Hold a 6 kg battery down in a small robot. The battery is 250 long (x), 125 wide (y) and 102 high. Origin: the middle of its underside.

The battery stands on a 2 mm tray, with M4 threads under the tray at (±140, ±15). A foam pad, 4 mm thick and 220 x 46, lies on the battery's top and should be squeezed by 1 mm. The terminals and their covers fill the top beyond y 36. Posts stand at x ±150, and a fan hangs at z 125.

The robot may fall over. The battery then hangs from this piece, and I allow twice its weight, 120 N. It must come off from above with ordinary tools. We need 30 a year.

One bent strip over the battery reaches all four threads and leaves the terminals free. It is 5052-H32, 2 mm thick, which bends without cracking. Laser cutting and four bends need no tool of their own.

The strip is 50 mm wide, so its edge at y 25 stays 11 mm from the terminals' covers. Its underside lies at z 105, which squeezes the 4 mm pad to 3. The legs stand 0.5 mm off the battery's ends, and the feet run out to x 148, short of the posts. Four 4.5 mm holes take the screws from above.

If the battery hangs from it, the pad spreads 120 N over 220 mm. As a simple beam the top sees 60 x (126.5 − 55) = 4.3 N m. On 33 mm³ that is 129 MPa, below this sheet's yield of about 190.

The model, in FreeCAD:

```python
"""Battery strap."""

import math

import FreeCAD as App
import Part
from FreeCAD import Vector

SHEET_T = 2
SHEET_R = 2.5
BATTERY = (250, 125, 102)
PAD_T = 4
PAD_SQUEEZE = 1
STRAP_W, STRAP_END, STRAP_SCREWS = 50, 148, [(x, y) for x in (140, -140) for y in (-15, 15)]


def both_sides(half):
    return half + [(-x, z, r) for x, z, r in half[::-1]]


def rounded(corners):
    """A flat polygon in XZ with square corners, from (x, z, radius) triples."""
    points = [Vector(x, 0, z) for x, z, r in corners]
    arcs = []
    for i, (x, z, r) in enumerate(corners):
        point = points[i]
        back = (points[i - 1] - point).normalize()
        ahead = (points[(i + 1) % len(points)] - point).normalize()
        middle = point + (back + ahead) * (r * (1 - math.sqrt(0.5)))
        arcs.append((point + back * r, middle, point + ahead * r, r))
    edges = []
    for last, (start, middle, end, r) in zip(arcs[-1:] + arcs[:-1], arcs):
        edges.append(Part.LineSegment(last[2], start).toShape())
        if r:
            edges.append(Part.Arc(start, middle, end).toShape())
    return Part.Face(Part.Wire(edges))


def drilled(low, thickness, *patterns):
    """Through holes in a level plate, from (points, diameter) pairs."""
    return [Part.makeCylinder(d / 2, thickness, Vector(x, y, low)) for points, d in patterns for x, y in points]


def hat(half_span, half_width, low, top, thickness, radius):
    """The section of a bridge whose feet stand on low and whose top face lies at top; half_span to the middle of its legs."""
    inside, outside = half_span - thickness / 2, half_span + thickness / 2
    half = [
        (inside, top - thickness, radius),
        (inside, low, radius + thickness),
        (half_width, low, 0),
        (half_width, low + thickness, 0),
        (outside, low + thickness, radius),
        (outside, top, radius + thickness),
    ]
    return rounded(both_sides(half))


section = hat(BATTERY[0] / 2 + 1.5, STRAP_END, 0, BATTERY[2] + PAD_T - PAD_SQUEEZE + SHEET_T, SHEET_T, SHEET_R)
strap = section.translated(Vector(0, -STRAP_W / 2, 0)).extrude(Vector(0, STRAP_W, 0))
strap = strap.cut(drilled(0, SHEET_T, (STRAP_SCREWS, 4.5)))

result = strap
Part.show(result)
```
